- One half of a mecanum wheel's hub; a second, identical piece, turned over, makes the other half. They meet at the wheel's middle plane, the datum, with the wheel's axis. All in mm.
- It holds one end of nine rollers, 40° apart. Their axes pass 39.2 from the wheel's axis, at 45° to it.
- Each roller is 18.6 thick in the middle, about 14.6 near its ends and 44 long over two end stubs, which stand out 0.7 and taper to 4.9 across. It turns on a 2.9 steel pin held at both ends: its head at one hub half and its flared tail at the other each fill a countersink 4.2 across.
- The wheel rolls at radius 48.5; nothing else may touch the floor.
- A socket tube of the wheel centre, 17.6 across, passes along the axis through the middle plane.
- Three 2.9 screws at radius 17 clamp both halves to a wheel centre. Its rim, of radius 25.15, lies 16 to 21.5 from the middle plane.
- Load: 32 N on one roller.
- Dry rooms, knocks. 4,000 a year.

Nine slanted seats in one piece call for moulding, and ABS takes knocks. The flange carries nine lugs, each 3.5 mm thick, with faces 22.2 mm from the roller's middle. That leaves the roller 0.2 mm of play at each end. With the load near a roller's end, one lug takes most of it. Between its countersinks 2.5 mm of hole is left: 32 / (2.9 × 2.5) = 4.4 MPa.

The pin holes slant at 45° to the mould's opening, so they are drilled afterwards. A moulded countersink on each face of the lug leads in the pin, and the outer one seats the pin's head or flared tail. Its floor is flat and 2.6 mm wide, so it doesn't centre a drill's point: a bush in the drilling jig must guide the 3 mm drill. A half ring on the inner face stops the roller in line with the hole during assembly.

Teeth end at radius 46.4, 2.1 mm clear of the floor. Three pegs at +40° from the screws and three holes at −40° fit each other when one half is turned over, so one mould makes both. The middle is a cup with 2 mm walls and an 18.2 mm bore.

CAD program (build123d, mm):

```python
"""Right-hand hub."""

import functools
import math
from build123d import *

WHEEL_R = 48.5
ROLLERS, ROLLER_ANGLE, ROLLER_R = 9, 45, 9.3
ROLLER_ORBIT = WHEEL_R - ROLLER_R
STUB_D = 4.9
PIN_HOLE = 3
SINK_D = 4.2
CRADLE_H, CRADLE_PLAY = 0.5, 0.2  # a half ring on each lug stops the roller in line with the holes
FLANK = math.tan(math.radians(40))  # of countersinks, cradles and stubs: flatter than the lugs lean, so that they leave the mould
LUG_IN, LUG_OUT = 22.2, 25.7  # a lug's faces, along the roller from its middle
HUB_HALF, HUB_WALL, HUB_BORE, DRUM_R = 21.2, 2, 18.2, 25
TOOTH = [(38.2, -3), (38.2, 9.5), (42.6, 14.2), (42.6, 20.5)]  # one tooth of the flange, about the wheel's axis, with its roller's middle at y = 0
TOOTH_FILLETS, TIP_R, TIP_ROUND = [1.5, 4, 3, 3.4], 46.4, 5.5
LUG_RELIEF = [(45, 1.6), (36.5, 4.6), (32.5, 10.5), (45, 10.5)]  # a lug narrows toward its tip: radius, width beside the pin
WEB_EDGE, WEB_SLOPE = [(26.5, -2), (39.2, 6.5)], 0.8  # the flange's slope beside each roller
HUB_SCREWS, HUB_SCREW_R, PEG_R, PEG_ANGLE, PEG_D, PEG_H = 3, 17, 21.5, 40, 3, 1.8
DRAFT = 1
UP = (Align.CENTER, Align.CENTER, Align.MIN)
DOWN = (Align.CENTER, Align.CENTER, Align.MAX)
CUT = Mode.SUBTRACT
FLIP = Rot(180, 0, 0)


def round_corners(sketch, points, radii):
    """Fillets the corners of the open sketch that lie at these points."""
    for (x, y), radius in zip(points, radii):
        fillet(sketch.vertices().sort_by_distance((x, y, 0))[0], radius)


def drafted(outline, z0, z1):
    """An outline raised from z0 to z1, its sides leaning in by the draft."""
    with BuildPart() as prism:
        extrude(Pos(0, 0, z0) * outline, z1 - z0, dir=(0, 0, 1))
        draft(prism.faces().sort_by(Axis.Z)[1:-1], Plane((0, 0, z0), z_dir=(0, 0, z1 - z0)), DRAFT)
    return prism.part


def lathe_section(points):
    """A section (r, z) to revolve about Z."""
    with BuildSketch(Plane.XZ) as section:
        Polygon(*points, align=None)
    return section.sketch


def roller_frame(hand, k):
    """Roller k in the wheel's frame: its own Z runs along its pin, outward."""
    return Rot(0, 0, k * 360 / ROLLERS) * Pos(ROLLER_ORBIT, 0, 0) * Rot(-hand * ROLLER_ANGLE, 0, 0)


def valley(lug, drop):
    """The notch between a lug and the web beside the next roller, for a right-hand hub."""
    (u0, v0), (u1, v1) = WEB_EDGE
    web = Plane((u1, v1, HUB_HALF - drop), z_dir=(WEB_SLOPE * (v1 - v0) / (u1 - u0), -WEB_SLOPE, 1))
    with BuildPart() as notch:
        with Locations((30, 20, 1)):
            Box(60, 60, 24, align=UP)
        split(bisect_by=Plane(roller_frame(1, 0)).offset(lug))
        split(bisect_by=Plane(Rot(0, 0, 360 / ROLLERS) * web.location))
    return notch.part


def countersink():
    """A lead-in for the pin, from a lug's face on z = 0 downward; the outer one also seats the pin's head or tail."""
    mouth, floor = SINK_D / 2, PIN_HOLE / 2 - 0.2
    with BuildPart() as sink:
        revolve(lathe_section([(0, 0.1), (mouth + 0.1 / FLANK, 0.1), (floor, (floor - mouth) * FLANK), (0, (floor - mouth) * FLANK)]), Axis.Z)
    return sink.part


def cradle():
    """A half ring under a lug's face on z = 0, open toward the wheel's rim."""
    foot, ramp = STUB_D / 2 + CRADLE_PLAY, CRADLE_H / FLANK
    with BuildPart() as ring:
        revolve(Rot(0, 0, 90) * lathe_section([(foot, 0), (foot + ramp, -CRADLE_H), (foot + ramp + 0.5, -CRADLE_H), (foot + 2 * ramp + 0.5, 0)]), Axis.Z, 180)
    return ring.part


def on_lugs(along):
    return [roller_frame(1, k) * Pos(0, 0, along) for k in range(ROLLERS)]


@functools.cache
def hub_outside():
    """A right-hand hub half before it is hollowed round the rollers."""
    corners = [Vector(p).rotate(Axis.Z, k * 360 / ROLLERS) for k in range(ROLLERS) for p in TOOTH]
    with BuildSketch() as star:
        Polygon(*corners, align=None)
        round_corners(star, [(p.X, p.Y) for p in corners], TOOTH_FILLETS * ROLLERS)
    with BuildPart() as hub:
        add(drafted(star.sketch, 0, HUB_HALF))
        with BuildSketch(Plane.XZ), Locations((TIP_R - TIP_ROUND, HUB_HALF - TIP_ROUND)):  # the teeth round off toward the face
            Rectangle(2 * TIP_ROUND, 2 * TIP_ROUND, align=Align.MIN)
            Circle(TIP_ROUND, mode=CUT)
        revolve(axis=Axis.Z, mode=CUT)
        with PolarLocations(0, ROLLERS):
            add(valley(LUG_OUT, 0), mode=CUT)
        with Locations(*on_lugs(LUG_OUT)):
            add(countersink(), mode=CUT)
        with Locations((0, 0, HUB_WALL)):
            Cone(DRUM_R, DRUM_R + 0.4, HUB_HALF - HUB_WALL, align=UP, mode=CUT)
        Cone(HUB_BORE / 2, HUB_BORE / 2 + 0.1, HUB_WALL, align=UP, mode=CUT)
        with PolarLocations(HUB_SCREW_R, HUB_SCREWS):
            Cylinder(1.6, HUB_WALL, align=UP, mode=CUT)
        with PolarLocations(PEG_R, HUB_SCREWS, -PEG_ANGLE):
            Cylinder(PEG_D / 2 + 0.05, HUB_WALL, align=UP, mode=CUT)
        with PolarLocations(PEG_R, HUB_SCREWS, PEG_ANGLE):  # pegs that clock the other half
            Cone(PEG_D / 2 - 0.1, PEG_D / 2, PEG_H, align=DOWN)
    return hub.part


@functools.cache
def hub_room():
    """The room under the flange, in which the rollers turn."""
    with BuildPart() as room:
        revolve(lathe_section([(DRUM_R + HUB_WALL, 0), (50, 0), (50, HUB_HALF - HUB_WALL), (DRUM_R + HUB_WALL + 0.4, HUB_HALF - HUB_WALL)]), Axis.Z)
        with PolarLocations(0, ROLLERS):
            add(valley(LUG_IN, 1.4 * HUB_WALL), mode=CUT)
        with Locations(*on_lugs(LUG_IN)):
            add(cradle(), mode=CUT)
            add(FLIP * countersink())
        with BuildSketch(*[Plane(lug) for lug in on_lugs(LUG_IN - 1)]):
            Polygon(*[(r - ROLLER_ORBIT, w) for r, w in LUG_RELIEF[::-1]], align=None)
        extrude(amount=LUG_OUT - LUG_IN + 3.5)
    return room.part


@functools.cache
def make_right_hand_hub():
    with BuildPart() as hub:
        add(hub_outside())
        add(hub_room(), mode=CUT)
        with Locations(*on_lugs(LUG_IN - 1)):
            Cylinder(PIN_HOLE / 2, LUG_OUT - LUG_IN + 2, align=UP, mode=CUT)
    return hub.part


result = make_right_hand_hub()
```
